- Small valve stem that holds pilot air until a thumb pushes it inward by 4 mm.
- Datum: the inner end of its housing, z outward. The housing has a 6 mm throat up to z = 13.5, with a 6.7 mm mouth narrowing over the first millimetre, then a 4 mm guide hole up to z = 16. Two 3 mm vents, opposite each other, lead out of the throat at z = 11.5.
- A button is screwed on its outer end: M3 thread, seat at z = 27.5, up to 6.5 mm of thread. The poppet goes in from the inside, and must be held from there while the button is tightened.
- It must also stop the button from coming out.
- Inside, it passes an 11.8 mm hole and has 8 mm of free depth below the datum.
- Air at up to 10 bar pushes it shut with 28 N; a spring adds 10 to 19 N.
- 4,000 a year.

A bought 3.5 × 1.5 O-ring makes the seal. It sits on a 3.6 mm groove in a 5.8 mm plug, and the 6 mm throat squeezes it by a fifth. After 4 mm of push, plug and ring are clear of the throat and the air escapes along the stem.

The 9.5 mm head lands on the housing's end. It stops the outward stroke and keeps the button captive. It is 2.5 mm thick, so pushed in it needs 6.5 of the 8 mm. A 1 mm slot takes a screwdriver while the button goes on.

The stem is 3.92 mm, with 0.08 mm of play in its guide. It ends in an M3 stud 5.5 mm long. The thread relief, 2.3 mm thick, is the weakest section. The thumb's push goes through the stem's shoulder, and the spring's 10 N alone would give the relief about 2.4 MPa. Tightening the button loads it far more: 0.2 N m pulls it with about 330 N, or 80 MPa, and with the twist that makes about 110 MPa. Half-hard C360 yields at 170 MPa or more, so the button is tightened to 0.2 N m and no further, and thread lock keeps it on.

It is turned from C360 brass in one set-up, stud first, so that the thin stem is always cut close to the full bar. The slot lies in the face that is parted off, so it is sawn afterwards, with the poppet held by its stem.

CAD program (FreeCAD, mm):

```python
"""Poppet. Its head lands on the housing at z = 0, and is slotted to hold it while the button is screwed on the M3 stud."""

import FreeCAD as App
import Part
from FreeCAD import Vector

EDGE = 0.4  # lead-in on small ends
PILOT_H = 18
PILOT_THREAD = 9
STEM_HOLE = 4
GUIDE_PLAY = 0.08
TRAVEL = 4
SHANK_L = 9
SOCKET_H = 5.5
POPPET_D, POPPET_H, SLOT_W, SLOT_H, STUD_D, STUD_L = 9.5, 2.5, 1, 1, 3, 5.5
PLUG_D, PLUG_L, SEAL_D, SEAL_Z, SEAL_W = 5.8, 3.2, 3.6, 0.5, 2  # the groove takes an O-ring 3.5 x 1.5, squeezed by a fifth
STUD_RELIEF_D = 2.3
STUD_RELIEF_L = 1.2
STEM_D = STEM_HOLE - GUIDE_PLAY
BUTTON_Z = PILOT_H + TRAVEL - SHANK_L
STEM_L = PILOT_THREAD + BUTTON_Z + SOCKET_H

stud, tip = STEM_L + STUD_RELIEF_L, STEM_L + STUD_L
profile = [
    (0, -POPPET_H),
    (POPPET_D / 2, -POPPET_H),
    (POPPET_D / 2, 0),
    (PLUG_D / 2, 0),
    (PLUG_D / 2, SEAL_Z),
    (SEAL_D / 2, SEAL_Z),
    (SEAL_D / 2, SEAL_Z + SEAL_W),
    (PLUG_D / 2, SEAL_Z + SEAL_W),
    (PLUG_D / 2, PLUG_L),
    (STEM_D / 2, PLUG_L + 1),
    (STEM_D / 2, STEM_L),
    (STUD_RELIEF_D / 2, STEM_L),
    (STUD_RELIEF_D / 2, stud),
    (STUD_D / 2, stud),
    (STUD_D / 2, tip - EDGE),
    (STUD_D / 2 - EDGE, tip),
    (0, tip),
]
outline = Part.makePolygon([Vector(r, 0, z) for r, z in profile + profile[:1]])
poppet = Part.Face(outline).revolve(Vector(0, 0, 0), Vector(0, 0, 1), 360)

slot = Part.makeBox(2 * POPPET_D, SLOT_W, SLOT_H, Vector(-POPPET_D, -SLOT_W / 2, -POPPET_H))

result = poppet.cut(slot)
Part.show(result)
```
